A stepper's unused rear shaft turns in the open where people reach past, and it needs a cover. Sizes are from the shaft's axis and the motor's flat rear face, which is 42 square.

- Shaft: 5 across, 15 long, up to 600 rpm.
- Fixing points: the motor's two upper tie screws, M3 × 40 with pan heads, at 15.5 above the axis and 15.5 to either side. They can be drawn out one pair at a time. Only a thin layer may go under their heads, as they must still reach their threads.
- The two lower screws stay in; their heads are 5.6 across.
- No finger (12 mm) may get in from any side.
- A hand may press down with 100 N, even at the far end.
- Room: 30 behind the motor, and within its outline.
- 100 a year.

Sheet does this in one piece: 1.5 mm stainless 304, laser cut and bent, and thin enough to go under the tie screws' heads. The guard is a channel, 38 wide and 21 high, with lips turned in underneath. An ear bent up from its roof hangs it from the two upper screws and leaves the lower heads free.

A flap, 24 mm wide, folds down over the end and back along the underside. The widest openings left are 5.5 mm, beside the flap at the end. Inside, the shaft's tip has 5.5 mm of air.

A hand at the far end bends the 32 mm neck with 100 × 22 = 2,200 N mm. Over 32 × 1.5² / 6 = 12 mm³ that is 183 MPa, below the roughly 205 MPa at which 304 yields. The ear's holes lie close to the bend and would be pulled out of shape, so they are drilled after bending.

The model, in FreeCAD:

```python
"""Shaft guard. A lipped channel round the motor's rear shaft, closed by a flap, and hung by an ear from the two upper tie screws."""

import FreeCAD as App
import Part
from FreeCAD import Vector
import math

CLEAR = {2: 2.4, 3: 3.4, 4: 4.5, 5: 5.5}
LENGTH = 149
OVERALL = 218
MOTOR_L = 47
MOTOR_PITCH = 31
MOTOR_HOLES = [(y * MOTOR_PITCH / 2, z * MOTOR_PITCH / 2) for z in (-1, 1) for y in (-1, 1)]
SHEET_T = 1.5
GUARD_L, GUARD_W, GUARD_H = OVERALL - LENGTH - MOTOR_L, 38, 21
GUARD_LIP, GUARD_GAP, GUARD_NECK, EAR_R = 6.5, 4, 32, 3.5
FLAP_W, FLAP_RELIEF = 24, 4  # a flap closes the guard's end and underside

X, Y = Vector(1, 0, 0), Vector(0, 1, 0)


def centred_box(length, width, height, centre):
    return Part.makeBox(length, width, height, centre - Vector(length / 2, width / 2, height / 2))


def rounded_box(length, width, height, centre, axis, radius):
    """A centred box with its four edges along the axis rounded."""
    box = centred_box(length, width, height, centre)
    edges = [e for e in box.Edges if e.tangentAt(e.FirstParameter).cross(axis).Length < 1e-6]
    return box.makeFillet(radius, edges)


outer_r = 2 * SHEET_T
ear_foot, ear_top = GUARD_H / 2 + SHEET_T, MOTOR_PITCH / 2 + EAR_R

channel_l = GUARD_L - GUARD_GAP
middle = Vector(-GUARD_L + channel_l / 2, 0, 0)
guard = rounded_box(channel_l, GUARD_W, GUARD_H, middle, X, outer_r)
guard = guard.cut(rounded_box(channel_l, GUARD_W - 2 * SHEET_T, GUARD_H - 2 * SHEET_T, middle, X, SHEET_T))
guard = guard.cut(centred_box(channel_l, GUARD_W - 2 * GUARD_LIP, GUARD_H, middle - Vector(0, 0, GUARD_H / 2)))
# a bend relief on each side of the flap
guard = guard.cut(centred_box(2 * FLAP_RELIEF, FLAP_W + 2 * SHEET_T, 2 * SHEET_T, Vector(-GUARD_L, 0, GUARD_H / 2)))

# the flap
flap = rounded_box(2 * GUARD_L, FLAP_W, GUARD_H, Vector(0, 0, 0), Y, outer_r)
flap = flap.cut(rounded_box(2 * (GUARD_L - SHEET_T), FLAP_W, GUARD_H - 2 * SHEET_T, Vector(0, 0, 0), Y, SHEET_T))
flap = flap.cut(Part.makeBox(2 * GUARD_L, FLAP_W, GUARD_H, Vector(-GUARD_GAP, -FLAP_W / 2, -GUARD_H / 2)))


def neck_point(x, z):
    return Vector(x, -GUARD_NECK / 2, z)


# the neck bends up from the channel's top to the ear, about (-outer_r, ear_foot)
low, high = GUARD_H / 2 - SHEET_T, GUARD_H / 2 - SHEET_T + GUARD_GAP
c = math.cos(math.radians(45))
outer_start, outer_end = neck_point(-outer_r, low), neck_point(0, ear_foot)
inner_start, inner_end = neck_point(-SHEET_T, ear_foot), neck_point(-outer_r, GUARD_H / 2)
neck_edges = [
    Part.LineSegment(neck_point(-GUARD_GAP, low), outer_start).toShape(),
    Part.Arc(outer_start, neck_point(-outer_r + outer_r * c, ear_foot - outer_r * c), outer_end).toShape(),
    Part.LineSegment(outer_end, neck_point(0, high)).toShape(),
    Part.LineSegment(neck_point(0, high), neck_point(-SHEET_T, high)).toShape(),
    Part.LineSegment(neck_point(-SHEET_T, high), inner_start).toShape(),
    Part.Arc(inner_start, neck_point(-outer_r + SHEET_T * c, ear_foot - SHEET_T * c), inner_end).toShape(),
    Part.LineSegment(inner_end, neck_point(-GUARD_GAP, GUARD_H / 2)).toShape(),
    Part.LineSegment(neck_point(-GUARD_GAP, GUARD_H / 2), neck_point(-GUARD_GAP, low)).toShape(),
]
neck = Part.Face(Part.Wire(neck_edges)).extrude(Vector(0, GUARD_NECK, 0))

ear = rounded_box(SHEET_T, GUARD_W, ear_top - ear_foot, Vector(-SHEET_T / 2, 0, (ear_foot + ear_top) / 2),
                  X, (GUARD_W - GUARD_NECK) / 2)
for y, z in MOTOR_HOLES[2:]:
    ear = ear.cut(Part.makeCylinder(CLEAR[3] / 2, SHEET_T, Vector(-SHEET_T, y, z), X))

result = guard.multiFuse([flap, neck, ear]).removeSplitter()
Part.show(result)
```
